Design the body that holds a hobby servo's motor, potentiometer and gear pin in line. From the centre of the servo's base (x toward the output, z up), covers meet it at z = 3.7 and 14.4, and it passes a 21.5 x 11.9 mm cut-out. The motor, 8.0 mm round with flats 6.0 apart facing the ends, stands at x = -5.5 with its face at z = 12.85 and a 2.4 mm nose above. The potentiometer, 8.2 mm round and 3.0 high with a flat 3.6 mm from its axis on the motor's side, has its top at x = 4.5, z = 12.35, two 1.4 mm wide snap hooks at y = ±3.75 and a 1.3 mm turning shaft. A fixed 0.8 mm pin at x = -0.6 starts at z = 11.25. On the pin and the shaft, gears start at z = 13.65 and 14.75. Gear centres must be moulded to within 0.02 mm, and the axles' seats must bear tooth forces up to 18 N. Four 1.2 mm screws pass at (±8.9, ±4.1). The lead, three 0.8 mm cores side by side, leaves just under the lower seam at the output end, clamped between this body and the bottom cover. We need 100,000 a year.

One moulding should hold the foot of every gear axle, so the motor, potentiometer and pin all locate on a single deck. ABS, injection moulded, gives the pockets and bores in one shot. The deck is 1.05 mm thick. A well 0.5 mm deep lowers the gears into it, and a window opens it where the well would leave too little over the motor.

The motor's nose centres in a 2.41 mm pilot. Two ribs on each flat clock the can, and four crush ribs, each biting 0.05 mm, take up moulding scatter. Four more crush ribs hold the potentiometer, whose hooks pass through slots in the deck.

The pin presses into a 0.79 mm blind bore, 2.35 mm deep. The shaft runs in a 1.33 mm bore of the same length. Small pockets beside the pin keep the section even. Rebates 0.5 mm deep at both seams receive the covers' lips, and notches there let a blade open the case.

The model, in FreeCAD:

```python
"""Middle case."""

import math

import FreeCAD as App
import Part
from FreeCAD import Vector

LENGTH, WIDTH, CORNER_R, EDGE_R = 21.2, 11.6, 0.7, 0.3
LOW_SEAM, HIGH_SEAM = 3.7, 14.4
PRY_PITCH, PRY_LENGTH = 17.0, 2.2  # notches for prising the shells apart
WALL = 1.0
DRAFT = 0.6
LEAD_IN = 0.3
DECK = 1.05
RIM, LIP, LIP_PLAY = 0.48, 0.5, 0.05  # each cover's lip stands inside a rim of the middle case
WELL_DEPTH, WELL_WIDTH, WINDOW_R = 0.5, 9.2, 3.3  # the gears stand in a well in the deck, which is open over the motor's face
DECK_TOP = HIGH_SEAM - LIP
WELL_FLOOR = DECK_TOP - WELL_DEPTH
MOTOR_FACE, POT_FACE = DECK_TOP - DECK, WELL_FLOOR - DECK  # where each bears on the deck from below
SCREW_PITCH = (17.8, 8.2)
POST_R = 1.55
SCREW_HOLE = 1.3
SLEEVE_R, SLEEVE_MOUTH, SLEEVE_FLANK, MOTOR_SEAT, MOTOR_GRIP, PINION_HOLE = 5.15, 8.3, 2.5, 3.0, 7.0, 2.7  # the motor's sleeve
CORING, CORING_X, CORING_PITCH = (2.7, 1.5), -0.35, 7.8  # pockets that keep the walls even beside the gear pin
PIN_PRESS = 0.01
PLAY = 0.1
POCKET_PLAY = 0.15
RUN_PLAY = 0.03
SEAT_PLAY = 0.01
END_PLAY = 0.05
WHEEL_GAP = 0.3  # between wheels that overlap: their end play takes 0.2 of it at most, and their tilt 0.09
RIB_R, RIB_BITE, MOTOR_RIB_ANGLE, POT_RIB_PITCH, POT_RIB_ANGLE = 0.3, 0.05, 60, 2.8, 35  # crush ribs take up the moulding's scatter
KEY_RIB_R, KEY_RIB_PITCH = 0.6, 3.6  # two ribs on each of the motor's flats clock it
OUTPUT_X = 4.5
CENTRES, MOTOR_CENTRES = 5.1, 4.9  # held to 0.02 by pins in one half of each mould
PIN_X, MOTOR_X = OUTPUT_X - CENTRES, OUTPUT_X - CENTRES - MOTOR_CENTRES
STAGES = ((0.2, 8, 41, 0.8), (0.2, 9, 42, 0.9), (0.25, 11, 29, 1.5), (0.3, 8, 26, 2.4))
PAD_HEIGHT, PAD_D, SADDLE_D, SADDLE_FLAT = 0.2, 2.2, 3.6, 0.5  # the gears' seats on the deck
FIRST_Z = WELL_FLOOR + PAD_HEIGHT + END_PLAY
WHEEL_Z = [FIRST_Z + sum(s[3] + WHEEL_GAP for s in STAGES[:k]) for k in range(4)]  # underside of each wheel
PIN_D = 0.8
PIN_LENGTH = 10
PIN_TOP = 21.25
MOTOR_D = 8.0
MOTOR_FLATS = 6.0
MOTOR_NOSE = (2.4, 0.5)
POT_D = 8.2
POT_FLAT = 3.6
POT_HEIGHT = 3.0
HOOK_Y = 4.0
HOOK_WIDTH = 1.4
HOOK_THICK = 0.5
HOOK_BARB = 0.4
HOOK_GAP = 0.1
SHAFT_D = 1.3
LEAD_PITCH = 0.82
JAW_X = (9.0, 10.4)
NOTCH_WIDTH = 3 * LEAD_PITCH + PLAY
LEAN = math.tan(math.radians(DRAFT))
SCREWS = [(i * SCREW_PITCH[0] / 2, j * SCREW_PITCH[1] / 2) for i in (-1, 1) for j in (-1, 1)]


def polar(r, degrees):
    return r * math.cos(math.radians(degrees)), r * math.sin(math.radians(degrees))


def level(z):
    return Vector(0, 0, z)


def lean(z):
    """How far the case's walls stand in at height z."""
    return abs(z - LOW_SEAM) * LEAN


def grid(x_pitch, y_pitch):
    """The four corners of a rectangle about the origin."""
    return [(i * x_pitch / 2, j * y_pitch / 2) for i in (-1, 1) for j in (-1, 1)]


def outline(*runs):
    """A wire of lines through two points and arcs through three."""
    edges = []
    for run in runs:
        points = [Vector(x, y, 0) for x, y in run]
        curve = Part.Arc(*points) if len(points) == 3 else Part.LineSegment(*points)
        edges.append(curve.toShape())
    return Part.Wire(edges)


def prism(wire, height):
    return Part.Face(wire).extrude(level(height))


def side(*points):
    """A face in the XZ plane."""
    corners = [Vector(x, 0, z) for x, z in points]
    return Part.Face(Part.makePolygon(corners + corners[:1]))


def spin(*points):
    """A profile in the XZ plane, turned about the Z axis."""
    return side(*points).revolve(Vector(0, 0, 0), Vector(0, 0, 1), 360)


def plan(z, inset=0.0):
    """The case's outline at height z, or a line that far inside it."""
    back = inset + lean(z)
    x, y, r = LENGTH / 2 - back, WIDTH / 2 - back, max(CORNER_R - back, EDGE_R)
    m = r * (1 - math.sqrt(0.5))
    return outline(
        ((r - x, -y), (x - r, -y)),
        ((x - r, -y), (x - m, m - y), (x, r - y)),
        ((x, r - y), (x, y - r)),
        ((x, y - r), (x - m, y - m), (x - r, y)),
        ((x - r, y), (r - x, y)),
        ((r - x, y), (m - x, y - m), (-x, y - r)),
        ((-x, y - r), (-x, r - y)),
        ((-x, r - y), (m - x, m - y), (r - x, -y)),
    )


def room_plan(z, grown=0.0):
    """The room inside the walls at height z, less the screw posts and the flank of the motor's sleeve."""
    back = WALL + lean(z)
    x, y = LENGTH / 2 - back, WIDTH / 2 - back
    flank = MOTOR_X + SLEEVE_FLANK + grown
    px, py, r = SCREW_PITCH[0] / 2, SCREW_PITCH[1] / 2, POST_R + grown
    m = r * math.sqrt(0.5)
    wire = outline(
        ((flank, -y), (px - r, -y)),
        ((px - r, -y), (px - r, -py)),
        ((px - r, -py), (px - m, m - py), (px, r - py)),
        ((px, r - py), (x, r - py)),
        ((x, r - py), (x, py - r)),
        ((x, py - r), (px, py - r)),
        ((px, py - r), (px - m, py - m), (px - r, py)),
        ((px - r, py), (px - r, y)),
        ((px - r, y), (flank, y)),
        ((flank, y), (flank, -y)),
    )
    return wire.translated(level(z))


def room(mouth, floor):
    """The drafted room in the shell."""
    height = floor - mouth
    hollow = Part.makeLoft([room_plan(z, (z - mouth) * LEAN) for z in (mouth, floor)], True, True)
    sleeve = Part.makeCone(SLEEVE_R, SLEEVE_R + height * LEAN, height, Vector(MOTOR_X, 0, mouth))
    return hollow.cut(sleeve)


def bore(d, depth, lead_in):
    """A cutter for a hole from z = 0 upward, with a lead-in at its mouth."""
    return spin((0, 0), (d / 2 + lead_in / 2, 0), (d / 2, lead_in), (d / 2, depth), (0, depth))


def flatted(d, flat):
    """A circle with a flat on its -x side, that far from the centre."""
    y = math.sqrt((d / 2) ** 2 - flat ** 2)
    return outline(((-flat, -y), (d / 2, 0), (-flat, y)), ((-flat, y), (-flat, -y)))


def slot(pitch, width):
    """A slot along x, with that pitch between the centres of its ends."""
    a, r = pitch / 2, width / 2
    return outline(
        ((-a, -r), (a, -r)),
        ((a, -r), (a + r, 0), (a, r)),
        ((a, r), (-a, r)),
        ((-a, r), (-a - r, 0), (-a, -r)),
    )


def crush_rib(radius, length, slope=0.0):
    """A round rib from z = 0 downward, with a lead-in at its lower end."""
    lead_in = min(2 * LEAD_IN, length / 2)
    return spin((0, 0), (0, -length), (radius / 3, -length), (radius - slope * (length - lead_in), lead_in - length), (radius, 0))


mouth, pot_floor = LOW_SEAM + LIP, POT_FACE - POT_HEIGHT
case = Part.makeLoft([plan(z).translated(level(z)) for z in (LOW_SEAM, HIGH_SEAM)], True, True)

for seam, z in ((LOW_SEAM, LOW_SEAM), (HIGH_SEAM, DECK_TOP)):  # rebates for the covers' lips, and pry notches
    case = case.cut(prism(plan(seam, RIM), LIP).translated(level(z)))
    for x, y in grid(PRY_PITCH, WIDTH):
        case = case.cut(Part.makeBox(PRY_LENGTH, 2 * WALL, LIP, Vector(x - PRY_LENGTH / 2, y - WALL, z)))
case = case.cut(room(mouth, pot_floor))

# upper jaw of the lead's clamp, on a rib up the end wall
jaw = []
for z in (LOW_SEAM, pot_floor):
    x0, x1, y = JAW_X[0] - lean(z), LENGTH / 2 - RIM / 2 + lean(z), NOTCH_WIDTH / 2 - LIP_PLAY + lean(z)
    jaw.append(Part.makePolygon([Vector(x0, -y, z), Vector(x1, -y, z), Vector(x1, y, z), Vector(x0, y, z), Vector(x0, -y, z)]))
case = case.fuse(Part.makeLoft(jaw, True, True)).removeSplitter()

# the gears' well, and room round the pinion
case = case.cut(prism(slot(CENTRES, WELL_WIDTH), WELL_DEPTH).translated(Vector((PIN_X + OUTPUT_X) / 2, 0, WELL_FLOOR)))
case = case.cut(Part.makeCylinder(PINION_HOLE / 2, WELL_DEPTH, Vector(MOTOR_X, 0, WELL_FLOOR)))

# window, where the well's floor would be too thin
window = Part.makeCylinder(WELL_WIDTH / 2, WELL_FLOOR - MOTOR_FACE, Vector(PIN_X, 0, MOTOR_FACE))
case = case.cut(window.common(Part.makeCylinder(WINDOW_R, WELL_FLOOR - MOTOR_FACE, Vector(MOTOR_X, 0, MOTOR_FACE))))

# motor pocket: a drafted guide, a lead-in, and a straight seat
seat, step = (MOTOR_D + PLAY) / 2, MOTOR_FACE - MOTOR_SEAT
pocket = spin((0, mouth), (SLEEVE_MOUTH / 2, mouth), (SLEEVE_MOUTH / 2 - (step - mouth) * LEAN, step - LEAD_IN), (seat, step),
              (seat, MOTOR_FACE), (0, MOTOR_FACE))
case = case.cut(pocket.translated(Vector(MOTOR_X, 0, 0)))
case = case.cut(bore(MOTOR_NOSE[0] + SEAT_PLAY, DECK, LEAD_IN).translated(Vector(MOTOR_X, 0, MOTOR_FACE)))  # pilot for the motor's nose
for x, y in grid(*polar(MOTOR_D + 2 * (RIB_R - RIB_BITE), MOTOR_RIB_ANGLE)):
    case = case.fuse(crush_rib(RIB_R, MOTOR_GRIP).translated(Vector(MOTOR_X + x, y, MOTOR_FACE)))
for x, y in grid(MOTOR_FLATS + SEAT_PLAY + 2 * KEY_RIB_R, KEY_RIB_PITCH):  # these meet the flats before the crush ribs grip
    case = case.fuse(crush_rib(KEY_RIB_R, MOTOR_FACE - mouth, LEAN).translated(Vector(MOTOR_X + x, y, MOTOR_FACE)))
case = case.removeSplitter()

# the potentiometer's pocket, with a chamfer round its mouth
r, flat, bevel = (POT_D + POCKET_PLAY) / 2, POT_FLAT + POCKET_PLAY / 2, LEAD_IN * 2 / 3
pocket = spin((0, 0), (r + bevel, 0), (r, bevel), (r, POT_HEIGHT), (0, POT_HEIGHT))
flat_side = side((-flat - bevel, 0), (2 * r, 0), (2 * r, POT_HEIGHT), (-flat, POT_HEIGHT), (-flat, bevel))
pocket = pocket.common(flat_side.translated(Vector(0, -2 * r, 0)).extrude(Vector(0, 4 * r, 0)))
case = case.cut(pocket.translated(Vector(OUTPUT_X, 0, pot_floor)))

# two ribs on its flat and two opposite hold it against turning
on_flat = [(RIB_BITE - RIB_R - POT_FLAT, k * POT_RIB_PITCH / 2) for k in (-1, 1)]
for x, y in on_flat + [polar(POT_D / 2 + RIB_R - RIB_BITE, k * POT_RIB_ANGLE) for k in (-1, 1)]:
    case = case.fuse(crush_rib(RIB_R, POT_HEIGHT - LEAD_IN).translated(Vector(OUTPUT_X + x, y, POT_FACE)))
case = case.removeSplitter()

hook_length, hook_width = HOOK_WIDTH + 2 * HOOK_GAP, HOOK_THICK + HOOK_BARB + PLAY
for k in (-1, 1):
    y = k * (2 * HOOK_Y - HOOK_THICK - HOOK_BARB) / 2  # slots for its hooks
    case = case.cut(Part.makeBox(hook_length, hook_width, DECK, Vector(OUTPUT_X - hook_length / 2, y - hook_width / 2, POT_FACE)))
    coring = prism(slot(CORING[0] - CORING[1], CORING[1]), POT_HEIGHT)
    case = case.cut(coring.translated(Vector(CORING_X, k * CORING_PITCH / 2, pot_floor)))

# pad under the first gear
case = case.fuse(Part.makeCylinder(PAD_D / 2, PAD_HEIGHT, Vector(PIN_X, 0, WELL_FLOOR))).removeSplitter()
pin_hole = bore(PIN_D - PIN_PRESS, WELL_FLOOR + PAD_HEIGHT - PIN_TOP + PIN_LENGTH, LEAD_IN)
pin_hole = pin_hole.rotated(Vector(0, 0, 0), Vector(1, 0, 0), 180)
case = case.cut(pin_hole.translated(Vector(PIN_X, 0, WELL_FLOOR + PAD_HEIGHT)))

# saddle under the second gear, cut back to clear the first
saddle = prism(flatted(SADDLE_D, SADDLE_FLAT), WHEEL_Z[1] - END_PLAY - WELL_FLOOR)
case = case.fuse(saddle.translated(Vector(OUTPUT_X, 0, WELL_FLOOR))).removeSplitter()
case = case.cut(bore(SHAFT_D + RUN_PLAY, WHEEL_Z[1] - POT_FACE, LEAD_IN).translated(Vector(OUTPUT_X, 0, POT_FACE)))

for x, y in SCREWS:
    case = case.cut(Part.makeCone(SCREW_HOLE / 2 + (POT_FACE - mouth) * LEAN, SCREW_HOLE / 2, POT_FACE - mouth, Vector(x, y, mouth)))
    case = case.cut(Part.makeCylinder(SCREW_HOLE / 2, DECK_TOP - POT_FACE, Vector(x, y, POT_FACE)))

result = case.removeSplitter()
Part.show(result)
```
